Thirty tuned steel rods in a toy piano are held at one end by a common part. It must keep their roots still and pass their vibration to a soundboard above.

- The rods are 3 mm thick; the longest weighs 15 g. Each ends in a butt 16 mm long, knurled to 3.2 mm, and is driven in for good, tip first.
- All rods are parallel. The part lies 3 degrees off square to them.
- Rod positions x, square to the rods from the middle: -204.1, -190.5, -176.25, -162, -148.4, -133.6, -120, -107, -94, -81, -68, -54.4; the same plus 164.5; then 124.9, 138.5, 152.75, 167, 180.6, 199.75.
- M5 screws from the soundboard reach 10 mm in, at x = -197.3, -100.5, -4.6, 90 and 190.2.
- Length up to 440 mm.
- 20,000 a year.

A root stays still if what holds it is heavy and stiff. Square mild steel bar, 16 mm by 430 mm, weighs 0.82 kg, over fifty times the longest rod. Its 16 mm depth is also the length of the butts, so each is gripped almost from face to face.

The holes are 3.1 mm: the plain 3 mm rod slides through, and the 3.2 mm knurl bites. They are drilled 3 degrees off square to the bar, so that the rods come out parallel.

The M5 threads run across the rod holes, midway between two rods. Where rods are closest, 13 mm apart, that still leaves 2.4 mm of steel between thread and rod hole. Tapped right through, they need no depth control.

The bar is sawn from stock and drilled in a jig, which carries the uneven spacing. Chemical blacking, about 1 µm thick, guards against rust once it is oiled, without closing the holes.

CAD program (FreeCAD, mm):

```python
"""Rod bar."""

import FreeCAD as App
import Part
from FreeCAD import Vector
from math import cos, radians

PITCH = 23.5
KEY_GAP = 0.9
BLACK_W = 11.5
SHIFT = 2.5  # a group's outer black keys stand off their gaps
NECKS = {  # where black keys stand, from the left and right edges of a white key
    "Key CF": (None, -SHIFT), "Key D": (-SHIFT, SHIFT), "Key EB": (SHIFT, None),
    "Key G": (-SHIFT, 0), "Key A": (0, SHIFT), "Top key": (None, None)}
OCTAVE = [  # note, key, and its middle in white keys
    ("C", "Key CF", 0.5), ("Db", "Black key", 1 - SHIFT / PITCH), ("D", "Key D", 1.5),
    ("Eb", "Black key", 2 + SHIFT / PITCH), ("E", "Key EB", 2.5), ("F", "Key CF", 3.5),
    ("Gb", "Black key", 4 - SHIFT / PITCH), ("G", "Key G", 4.5), ("Ab", "Black key", 5),
    ("A", "Key A", 5.5), ("Bb", "Black key", 6 + SHIFT / PITCH), ("B", "Key EB", 6.5)]
NOTES, WHITES = range(30), 18
ROD_BORE = 3.1
BAR = 16
BAR_LENGTH = 430
BAR_SKEW = 3  # so that each hammer strikes at a sixth to a fifth of its rod's length, where the note sounds best


def neck(key):
    """Left and right edge of a white key between the black keys, from its middle."""
    left, right = NECKS[key]
    half, room = (PITCH - KEY_GAP) / 2, BLACK_W / 2 + KEY_GAP
    return -half if left is None else left + room - PITCH / 2, half if right is None else right - room + PITCH / 2


def tail_offset(key):
    return sum(neck(key)) / 2 if key in NECKS else 0


def along_bar(x):
    return x / cos(radians(BAR_SKEW))


KEY = [OCTAVE[n % 12][1] for n in NOTES[:-1]] + ["Top key"]
KEY_X = [(n // 12 * 7 + OCTAVE[n % 12][2] - WHITES / 2) * PITCH for n in NOTES]
NOTE_X = [x + tail_offset(key) for x, key in zip(KEY_X, KEY)]
BAR_SCREWS = [(NOTE_X[n] + NOTE_X[n + 1]) / 2 for n in NOTES[::7]]

# the rods stand square to a plane skewed to the bar, at the notes' own spacing
rods = Part.makeCompound([
    Part.makeCylinder(ROD_BORE / 2, 4 * BAR, Vector(x, -2 * BAR, 0), Vector(0, 1, 0))
    for x in NOTE_X
])
rods.rotate(Vector(0, 0, 0), Vector(0, 0, 1), -BAR_SKEW)

screws = Part.makeCompound([
    Part.makeCylinder(5 / 2, 2 * BAR, Vector(along_bar(x), 0, -BAR))  # M5
    for x in BAR_SCREWS
])

bar = Part.makeBox(BAR_LENGTH, BAR, BAR, Vector(-BAR_LENGTH / 2, -BAR / 2, -BAR / 2))
bar = bar.cut(screws).cut(rods)

result = bar
Part.show(result)
```
